In each pivot of a microscope arm, this part gives the drag that keeps the arm where it is left, and it must keep the swinging link from turning the screwed retainer that closes the pivot. With the recess facing up, it lies on the floor of the link's recess, 22 mm across with an 18 mm hole; a fixed pin 15.97 across comes up through the hole, with two flats 13.0 apart that run from 0.5 below the floor to the pin's tip 1.0 above it, and a disc spring 20 across presses from above with 210 N, or 270 N when flat. There is room for 1.6 mm of thickness, the faces are greased, and 3,000 are needed a year.

The washer has to stand still with the pin while the link slides under it, so its hole is keyed: 16.2 round with two flats 13.2 apart, 0.2 over the pin. Swinging the link then puts no torque on the retainer.

Greased brass runs smoothly against the aluminium floor. With a friction of 0.15 at a mean radius of about 9.9 mm, 210 N gives 0.3 N m of drag on this face.

It is 1.5 thick. The pin's tip reaches only 1.0 above the floor, so it stays 0.5 below the washer's top and the spring always presses on brass, never on the pin. At 21.5 across it fills the recess with a little play and supports the whole 20 mm rim of the spring. The flat shape with its keyed hole is laser-cut from sheet in one go, without a punch, and then tumbled to take off the burr.

CAD program (OpenSCAD, mm):

```openscad
// Friction washer.

$fn = 96;

JOURNAL_D = 16;
FRICTION_D = 21.5;  // its faces are greased
FRICTION_T = 1.5;
KEY_AF = 13;
KEY_PLAY = 0.2;
eps = 0.01;

// The hole that fits the pin's flats.
module key_outline() {
    intersection() {
        circle(d = JOURNAL_D + KEY_PLAY);
        square([2 * JOURNAL_D, KEY_AF + KEY_PLAY], center = true);
    }
}

difference() {
    cylinder(d = FRICTION_D, h = FRICTION_T);
    translate([0, 0, -eps])
        linear_extrude(FRICTION_T + 2 * eps)
            key_outline();
}
```
